Design the leg of a pair of dividers; two alike, one turned over, make a tool, so 12,000 are needed a year. Take the fulcrum's centre as datum, on the tool's centre line. There the leg rocks 28 degrees outward on a greased waist of 4.94 mm, between flanges 2.84 mm apart. A spring strip 0.8 mm thick, with a 2.95 mm fork, hooks into the outer edge 2.3 mm behind and 8.6 mm out. It arrives at 60 degrees to the centre line, presses inward with 38 to 76 N and is slid on from behind, where 20 mm is free. A swivelling post with a 4.44 mm shank, 2.86 mm long, stands 26.4 mm ahead and 4.9 mm out; it can be pulled inward with 230 N while the points touch. The point, about 130 mm ahead, must scribe mild steel and meet its partner. Damp leather must not rust the leg.

Flanges and shank fix the thickness: 2.8 mm, plus plating. At 12,000 a year I blank the leg from medium carbon strip, grind its faces and mill the seat, notch and post hole in one set-up. Only the end is hardened; nickel keeps the rest from rusting.

The leg is 9 mm wide. With 230 N on the post, the point carries 230 x 26.4 / 129.5 = 47 N, and the section beside the 4.5 mm hole sees about 47 x 103 / 33 = 147 MPa. Beyond 84.5 mm the outer edge tapers to save weight.

The inner edge lies 0.4 mm off the centre line, so the legs meet first near their tips. The ground cone leans 13 degrees inward to bring the tips together. Behind the fulcrum the inner edge slopes at 35 degrees, more than the swing. The notch is a round pocket 1 mm wide, with a 45 degree ramp that leads the spring in and a steep shoulder that stops it.

The model, in FreeCAD:

```python
"""Leg."""

import FreeCAD as App
import Part
from FreeCAD import Vector
from math import cos, radians, sin, tan

LEG_LENGTH, LEG_W, LEG_T, INNER = 129.5, 9, 2.8, 0.4
TAPER_X, TAPER_BLEND = 84.5, 60
END_X, END_W = LEG_LENGTH + 1, 2.7  # the end of the taper, before the point is ground
POINT_ANGLE, POINT_LEAN, POINT_INSET, POINT_RUN = 19, 13, 0.1, 9  # a cone that leans toward the inner edge, so that the points meet
HORN_X, HORN_ANGLE, HORN_R = -13.8, 35, 0.4
NOTCH_X, NOTCH_Y, NOTCH_RAMP = -2.3, 8.6, 45
NOTCH_R, NOTCH_WALL = 0.5, 85  # a round pocket under the ramp, so narrow and steep that it wedges and hooks the bow's end at every opening
POST_X = 26.4
SEAT_D, POST_HOLE = 5, 4.5
EDGE = 0.3
OUTER, POST_Y = INNER + LEG_W, INNER + LEG_W / 2
HEEL_X = HORN_X + LEG_W / tan(radians(HORN_ANGLE))
LIP_X, LIP_Y = NOTCH_R * sin(radians(NOTCH_WALL)), NOTCH_Y - NOTCH_R * cos(radians(NOTCH_WALL))  # where the pocket's arc ends
RISE = OUTER + EDGE - LIP_Y
NOTCH = [Vector(NOTCH_X - LIP_X - RISE / tan(radians(NOTCH_RAMP)), LIP_Y + RISE, -LEG_T), Vector(NOTCH_X - LIP_X, LIP_Y, -LEG_T),  # the ramp
         Vector(NOTCH_X + LIP_X, LIP_Y, -LEG_T), Vector(NOTCH_X + LIP_X + RISE / tan(radians(NOTCH_WALL)), LIP_Y + RISE, -LEG_T)]  # the shoulder
APEX = App.Placement(
    Vector(LEG_LENGTH, INNER + POINT_INSET, 0),
    App.Rotation(Vector(0, 0, 1), -POINT_LEAN),
)


def upright(shape, x, y):
    return [e for e in shape.Edges if e.CenterOfMass.distanceToPoint(Vector(x, y, 0)) < 0.01]


outline = Part.makePolygon([
    Vector(x, y, -LEG_T / 2)
    for x, y in [(HEEL_X, INNER), (END_X, INNER), (END_X, INNER + END_W), (TAPER_X, OUTER), (HORN_X, OUTER), (HEEL_X, INNER)]
])
leg = Part.Face(outline).extrude(Vector(0, 0, LEG_T))
leg = leg.makeFillet(TAPER_BLEND, upright(leg, TAPER_X, OUTER))
leg = leg.makeFillet(HORN_R, upright(leg, HORN_X, OUTER))
leg = leg.makeFillet(EDGE, [e for e in leg.Edges if e.BoundBox.ZLength < LEG_T / 2])

holes = [
    Part.makeCylinder(SEAT_D / 2, 2 * LEG_T, Vector(0, 0, -LEG_T)),
    Part.makeCylinder(POST_HOLE / 2, 2 * LEG_T, Vector(POST_X, POST_Y, -LEG_T)),
]

# the notch for the bow
pocket = Part.Arc(NOTCH[1], Vector(NOTCH_X, NOTCH_Y - NOTCH_R, -LEG_T), NOTCH[2]).toShape()
sides = Part.makePolygon([NOTCH[2], NOTCH[3], NOTCH[0], NOTCH[1]])
notch = Part.Face(Part.Wire(sides.Edges + [pocket])).extrude(Vector(0, 0, 2 * LEG_T))

# the ground point
profile = Part.makePolygon([
    Vector(x, y, 0)
    for x, y in [(0, 0), (POINT_RUN, 0), (POINT_RUN, -LEG_W), (-POINT_RUN, -LEG_W), (-POINT_RUN, -POINT_RUN * tan(radians(POINT_ANGLE))), (0, 0)]
])
point = Part.Face(profile).revolve(Vector(0, 0, 0), Vector(1, 0, 0), 360)
point.Placement = APEX

result = leg.cut(holes[0]).cut(holes[1]).cut(notch).cut(point)
Part.show(result)
```
